Each half of a wafer pod's door holds a latch, which needs a cover flush with the door's front. x, y from the door's centre, x toward the latch; depths below that front; mm.

- Room: x 0 to 179.7, y ±150.7, with outer corners of radius 21.3, round a raised middle that reaches x 83.7 and y ±136.7, with corners of radius 7.7. Seats lie 2.5 deep.
- Port key: its T head needs a slot 5.3 wide and 14 along y at (129, 0), then turns 90°. The port then holds the door by it.
- Bosses, 8.6 across and 7 deep: (35, ±143.7), (100, ±48), (160, ±55), (162, ±125). Screws are 4.2, with heads 8 across and 3.5 high.
- Keep down, with 0.2 play: a cam disc round the key, 9 deep, its hub within radius 11; two arms 24 wide along x 129, 12.3 deep; spring eyes at (172.25, ±40), 7.8 deep.
- Dissipative; drains after washing at 70 °C.
- 40,000 a year, one shape for both halves.

The port carries the door by key heads turned behind this cover, so the cover is a structural part as well as a lid. The slot is 5.3 × 14 mm, with a 1 mm bevel to lead the key in. Once turned, the head lies across the narrow slot and cannot come back.

The plate is 2.5 mm thick and held by eight screws, four of them round the key. The two cups at x 100 fit over their bosses with less than 0.1 mm of play a side, which lines the slot up with the cam. All cups sink the screw heads 0.5 mm below the front.

Underneath, a ring holds down the cam, and ribs the arms and the spring. Each stops 0.2 mm short, so nothing drags.

Six notches along the upper and lower edges let water out. The shape is symmetrical about y = 0, so a half turn makes it fit the other latch.

Carbon-filled polycarbonate is dissipative and stiff at 70 °C. At 40,000 a year, injection moulding forms plate, cups and ribs in one step.

The model, in CadQuery:

```python
"""Latch cover; z rises from the door's inner face, and the door's front is at z = 22."""

import math
import cadquery as cq

DRAFT = 1
PLAY = 0.2

DOOR_W = 365
DOOR_H = 307
KEY_X = 129
KEY_SLOT = (5.3, 14)
LEAD = 1
DRAIN_D = 4
TAP_CLEAR = 4.6
TAP_HEAD_ROOM = 8.8
TAP_SEAT = 3
BOSS_D = 10
CUP_D = 13
DOOR_T, DOOR_WALL, DOOR_R, PLATEAU, COVER_T = 22, 3, 24, (84, 137), 2.5
CAM_Z = 10
CAM_T = 3
ARM_W = 24
ARM_H = 6.5
ARM_Z = DOOR_WALL + PLAY
ARM_KEEPERS_Y = (55, 130)
COVER_DRAINS_X = (52, 102, 152)
DETENT_X = 43.25
DETENT_Y = 40
DETENT_H = 11
COVER_SCREWS, COVER_JOINT = [(x, way * y) for x, y in ((35, 143.7), (100, 48), (160, 55), (162, 125)) for way in (1, -1)], 15
COVER_PILOTS = COVER_SCREWS[2:4]


def posts(places, d, start, end):
    """Round bosses or cored holes: d across at start, narrowing toward end."""
    high = abs(end - start)
    cone = cq.Solid.makeCone(
        d / 2,
        d / 2 - high * math.tan(math.radians(DRAFT)),
        high,
        cq.Vector(0, 0, start),
        cq.Vector(0, 0, 1 if end > start else -1),
    )
    return cq.Workplane("XY").pushPoints(places).eachpoint(cone)


def holes(places, d, start, end):
    return cq.Workplane("XY", origin=(0, 0, start)).pushPoints(places).circle(d / 2).extrude(end - start)


def pads(places, w, h, start, end, draft=DRAFT):
    """Pads or pockets: w by h at start, narrowing toward end."""
    return cq.Workplane("XY", origin=(0, 0, start)).pushPoints(places).rect(w, h).extrude(end - start, taper=draft)


def make_cover():
    # Closes one latch; a turned key's head lies behind it, and notches in its ends let wash water out
    under, inset = DOOR_T - COVER_T, DOOR_WALL + PLAY
    plateau = (
        cq.Workplane("XY", origin=(0, 0, under))
        .rect(2 * PLATEAU[0], 2 * PLATEAU[1])
        .extrude(COVER_T)
        .edges("|Z")
        .fillet(8)
    )
    drains = (
        cq.Workplane("XY", origin=(0, 0, under))
        .pushPoints([(x, way * (DOOR_H / 2 - inset)) for x in COVER_DRAINS_X for way in (1, -1)])
        .rect(12, 2 * DRAIN_D)
        .extrude(COVER_T)
        .edges("|Z")
        .fillet(2)
    )
    cover = (
        cq.Workplane("XY", origin=(PLAY, 0, under))
        .box(DOOR_W / 2 - inset - PLAY, DOOR_H - 2 * inset, COVER_T, centered=(False, True, False))
        .edges("|Z and >X")
        .fillet(DOOR_R - inset)
        .cut(plateau)
        .cut(drains)
        .cut(pads([(KEY_X, 0)], *KEY_SLOT, under, DOOR_T, draft=0))
        .cut(pads([(KEY_X, 0)], KEY_SLOT[0] + 2 * LEAD, KEY_SLOT[1] + 2 * LEAD, DOOR_T, DOOR_T - LEAD, draft=45))
    )
    # Screw cups; the two beside the key are socketed on their bosses
    cover = (
        cover.union(posts(COVER_SCREWS, CUP_D, under, COVER_JOINT))
        .union(posts(COVER_PILOTS, CUP_D, under, COVER_JOINT - 2))
        .cut(holes(COVER_PILOTS, BOSS_D - 1.25, COVER_JOINT - 2, COVER_JOINT))
        .cut(posts(COVER_SCREWS, TAP_HEAD_ROOM, DOOR_T, COVER_JOINT + TAP_SEAT))
        .cut(holes(COVER_SCREWS, TAP_CLEAR, COVER_JOINT, DOOR_T))
    )
    # A ring and ribs keep cam, arms and detent down
    keepers = [(KEY_X, way * y) for y in ARM_KEEPERS_Y for way in (1, -1)]
    detents = [(KEY_X + DETENT_X, way * DETENT_Y) for way in (1, -1)]
    return (
        cover.union(posts([(KEY_X, 0)], 28, under, CAM_Z + CAM_T + PLAY))
        .cut(posts([(KEY_X, 0)], 24.5, CAM_Z + CAM_T + PLAY, under))
        .union(pads(keepers, ARM_W + 6, 1.8, under, ARM_Z + ARM_H + PLAY))
        .union(pads(detents, 8, 1.8, under, ARM_Z + DETENT_H + PLAY))
    )


result = make_cover()
```
